Where a battery's latch strip leaves the cell room, rain could follow it in. A small seal has to close the gap and still let the strip move.

- The strip is plastic, 5 mm wide. At the seal its underside lies on the rim of the battery case and its top is 6.5 mm above that rim.
- It moves 4 mm lengthwise at every battery change, pushed by springs of only about 4 N in all, and has 0.3 mm of play sideways.
- The lid above has a pocket for the seal, open toward the rim: 8 mm wide, 8 mm high from the rim, 3 mm along the strip.
- The seal goes into the lid before the lid meets the case.
- 120 a year.

The springs are weak, so the seal must rub lightly. Soft closed-cell foam does; open cells would soak up the rain. A rubber lip would need a mould and press harder.

The strip lies on the case's rim, so only its two sides and its top need closing. The wiper is therefore an upside-down U, cut by laser from 3 mm sheet and glued into the lid's pocket, where it fills the 8 x 8 mm outline.

Legs and top are 2 mm thick, while the strip leaves them 1.5 mm. The opening is 4 mm wide for a 5 mm strip, and its top lies 6 mm above the rim for 6.5. The foam is squeezed by a quarter on all three sides, more than the strip's 0.3 mm of play can open.

The legs' feet need a squeeze too. A wiper 8 mm high in a pocket of 8 mm only touches the rim, and any glue line under the lid lets rain on the rim pass beneath its feet to the cells. Both legs are therefore 1 mm longer at the foot, 9 mm in all with the top, so that the lid presses them onto the rim.

CAD program (FreeCAD, mm):

```python
"""Latch wiper. Foam that straddles the slide and keeps the latch's rain from the cells, drawn unsqueezed.
It lies flat here: y is the height above the case's rim, z runs along the slide."""

import FreeCAD as App
import Part
from FreeCAD import Vector

CASE_WALL = 1.5
CASE_TOP = 163
RIM_Z = CASE_TOP + CASE_WALL
SLIDE_T = 5
SLIDE_Z = (162.8, 171)
WIPER_T, WIPER_W, WIPER_SQUEEZE = 3, 2, 0.5
WIPER_FOOT = 1  # the legs stand this far out of the lid's pocket, which presses them onto the rim
WIPER_SIZE = (SLIDE_T + 2 * (WIPER_W - WIPER_SQUEEZE), SLIDE_Z[1] - RIM_Z + WIPER_W - WIPER_SQUEEZE)

width, height = WIPER_SIZE
wiper = Part.makeBox(width, height + WIPER_FOOT, WIPER_T, Vector(-width / 2, -WIPER_FOOT, 0))
slot = Part.makeBox(width - 2 * WIPER_W, height + WIPER_FOOT - WIPER_W, WIPER_T,
                    Vector(-width / 2 + WIPER_W, -WIPER_FOOT, 0))

result = wiper.cut(slot)
Part.show(result)
```
